- Outer skin of a container carrier's hollow side wall, from a seam to the middle of a wheel arch on its left, seen from outside.
- Datum: the lower corner at the seam, on the outer face. u runs left, v up, w into the wall.
- The next skins meet it at u = 0 and u = 2,967.
- Wheel arch: its edge rises from u = 2,037, v = 0 to u = 2,452, v = 245, then runs level.
- A 100 mm wide top rail stands at v = 605, from w = 25 to 125. The skin must carry it and close the wall under it.
- An antenna with an M18 stud stands in a gap of that rail at w = 63: at u = 2,062 on one side of the vehicle and u = 932 on the other.
- Inside, ribs at u = 1,423 and 1,613 bring in the push of container corners.
- Salt air and rain. Cutting table 3 m.
- 60 a year.

The skin must be both the outer face and the ledge under the rail. Folding the top edge in by 125 mm makes both from one sheet, and leaves no weld along the upper outside corner, where rain runs. The sheet is 6 mm S355, laser-cut and bent once.

The inside radius is 14 mm, so the outside one is 20. The ledge is flat from there on, 5 mm before the rail begins.

Half the wheel arch is cut from the lower corner. The other half belongs to the next skin, which keeps this one at 2,967 mm, within the table.

Both antenna holes, 20 mm for the M18 stud, are cut in each skin, so both sides of the vehicle use the same piece. The hole that has no antenna lies under the rail, which covers it.

CAD program (build123d, mm):

```python
"""Left arch skin."""

from build123d import *

HALF_WIDTH = 1525
AXLE_Y = 4375
SILL_Z = 1435
SEAM_Y = 1408
WALL_T, WALL_BEND_R = 6, 14
LEDGE_Z = 2040
RAIL_X = 1400
RAIL_W = 100
RADIO_X = RAIL_X + RAIL_W / 2 + 12
RADIO_YS = (-3470, 2340)
RADIO_THREAD = 18
ARCH_FOOT, ARCH_CROWN, ARCH_Z = 930, 515, 1680  # half lengths below and above, and the crown's height
SLOT_Y, SLOT_TOP_Z, SLOT_PITCH, SLOT = 6265, 1818, 236, (510, 125, 10)


def outline(corners):
    """A sketch through corners (u, v), or (u, v, radius) where one is rounded."""
    with BuildSketch() as sketch:
        Polygon(*[corner[:2] for corner in corners], align=None)
        for u, v, radius in [corner for corner in corners if len(corner) == 3]:
            fillet(sketch.vertices().sort_by_distance((u, v, 0))[0], radius)
    return sketch.sketch


def fold_section(line, t, radius):
    """The section of a folded sheet whose metal lies to the left of line."""
    points = [Vector(*point) for point in line]
    lefts = [Vector(0, 0, 1).cross(b - a).normalized() for a, b in zip(points, points[1:])]
    near, far = [], []
    for point, before, after in zip(points, lefts[:1] + lefts, lefts + lefts[-1:]):
        turn, other = before.cross(after).Z, point + (before + after) * (t / (1 + before.dot(after)))
        near_r, far_r = ((), ()) if abs(turn) < 1e-9 else ((radius + t,), (radius,)) if turn > 0 else ((radius,), (radius + t,))
        near.append((point.X, point.Y, *near_r))
        far.append((other.X, other.Y, *far_r))
    return outline(near + far[::-1])


def boss(axis, d, start, end, at=((0, 0),), mode=Mode.ADD):
    """Cylinders along an axis in the part being built; at holds the other two coordinates of each."""
    mid = (start + end) / 2
    with Locations(*[{"x": (mid, a, b), "y": (a, mid, b), "z": (a, b, mid)}[axis] for a, b in at]):
        Cylinder(d / 2, abs(end - start), rotation={"x": (0, 90, 0), "y": (90, 0, 0), "z": (0, 0, 0)}[axis], mode=mode)


def bore(axis, d, start, end, at=((0, 0),)):
    boss(axis, d, start, end, at, Mode.SUBTRACT)


def arch_line():
    """The wheel arch about its axle, from the sill up."""
    return [(-ARCH_FOOT, 0), (-ARCH_CROWN, ARCH_Z - SILL_Z), (ARCH_CROWN, ARCH_Z - SILL_Z), (ARCH_FOOT, 0)]


def side_skin(start, end):
    """The outer skin from start to end: x along the vehicle, y up from the sill, its face on z = 0, and a ledge folded in at the top."""
    height = LEDGE_Z - SILL_Z
    with BuildPart() as piece:
        extrude(Plane.ZY * fold_section([(0, 0), (0, height), (RAIL_X - HALF_WIDTH, height)], WALL_T, WALL_BEND_R), end - start, dir=(1, 0, 0))
        with BuildSketch():
            with Locations((AXLE_Y - start, 0)):
                add(outline(arch_line()))
            with Locations(*[(SLOT_Y - start, SLOT_TOP_Z - SILL_Z - k * SLOT_PITCH) for k in range(2)]):
                RectangleRounded(*SLOT)
        extrude(amount=-WALL_T, mode=Mode.SUBTRACT)
        for y in [radio for radio in RADIO_YS if start < abs(radio) < end]:
            bore("y", RADIO_THREAD + 2, height - WALL_T, height, [(abs(y) - start, RADIO_X - HALF_WIDTH)])
    return piece.part


def make_right_arch_skin():
    return side_skin(SEAM_Y, AXLE_Y)


part = make_right_arch_skin()

with BuildPart() as piece:
    mirror(part, Plane.YZ)

result = piece.part
```
